- A ring that keeps a stretched rubber tyre from creeping inboard off a robot's wheel. The robot steers by skidding, so the tyre is pushed sideways at every turn.
- Datum: z runs outward from the wheel's inboard face.
- Hub: a collar 116 mm across, z = 6 to 9, then a lip 132 mm across from z = 9 to 15, then the tyre's seat, 112 mm across. The lip has ten M3 threads, 6 mm deep, on a radius of 61.5.
- Tyre: its free recess is 134 mm across from z = 5 to 9 and widens to 138.6 mm at z = 2.75. Outboard of z = 9 it narrows to 129 mm, and outboard of z = 15 to 109 mm.
- Screw heads should not stand out where stones can strike them.
- Side load: about 70 N in a turn, 1 kN in a knock.
- Wet and gritty, -10 to 40 °C. 800 a year.

The tyre's 129 mm part sits on the 132 mm lip, and its 109 mm part on the seat outboard of it. The lip's outboard face, 10 mm high, is therefore the main stop against creep inboard. To back it up at the tyre's edge, the ring has to stand higher than the lip, so I make it 137 mm across: a step of 2.5 mm all round for the rubber to bear on. It also stretches the 134 mm recess by 3 mm, which keeps the joint tight against grit.

The bolted web is 3 mm thick, from z = 6 to 9. An M3 x 8 screw then has 5 mm of thread in the lip. Even if the lip took none of a 1 kN knock, ten screws would share it, on average 100 N each.

The outer rim runs on inboard to z = 2, about 3 mm thick. It gives the tyre's edge a seat more than 5 mm wide and stands past the screw heads, which end near z = 4.4.

The bore of 116.2 mm centres the ring on the hub's collar. Being all round, it is turned from 6061 tube, drilled in a jig and powder coated, with the bore left bare for its fit.

CAD program (CadQuery, mm):

```python
"""Inner bead ring."""

import cadquery as cq

CLEAR = {3: 3.4, 4: 4.5, 5: 5.5}  # clearance holes by thread
INNER_SCREW_R = 61.5
RIM_SCREWS = 10
LIP_Z = (9, 15)

# The half section as (radius, z) corners, chamfers included
INNER_RING = [
    (58.1, LIP_Z[0] - 3 + 0.3),
    (58.1 + 0.3, LIP_Z[0] - 3),
    (64.8, LIP_Z[0] - 3),
    (65.6, 2),
    (68.5 - 1, 2),
    (68.5, 2 + 1),
    (68.5, LIP_Z[0] - 0.4),
    (68.5 - 0.4, LIP_Z[0]),
    (58.1 + 0.4, LIP_Z[0]),
    (58.1, LIP_Z[0] - 0.4),
]

ring = (
    cq.Workplane("XZ")
    .polyline(INNER_RING)
    .close()
    .revolve(360, (0, 0, 0), (0, 1, 0))
    .faces(">Z")
    .workplane(origin=(0, 0, 0))
    .polarArray(INNER_SCREW_R, 0, 360, RIM_SCREWS)
    .hole(CLEAR[3])
)

result = ring
```
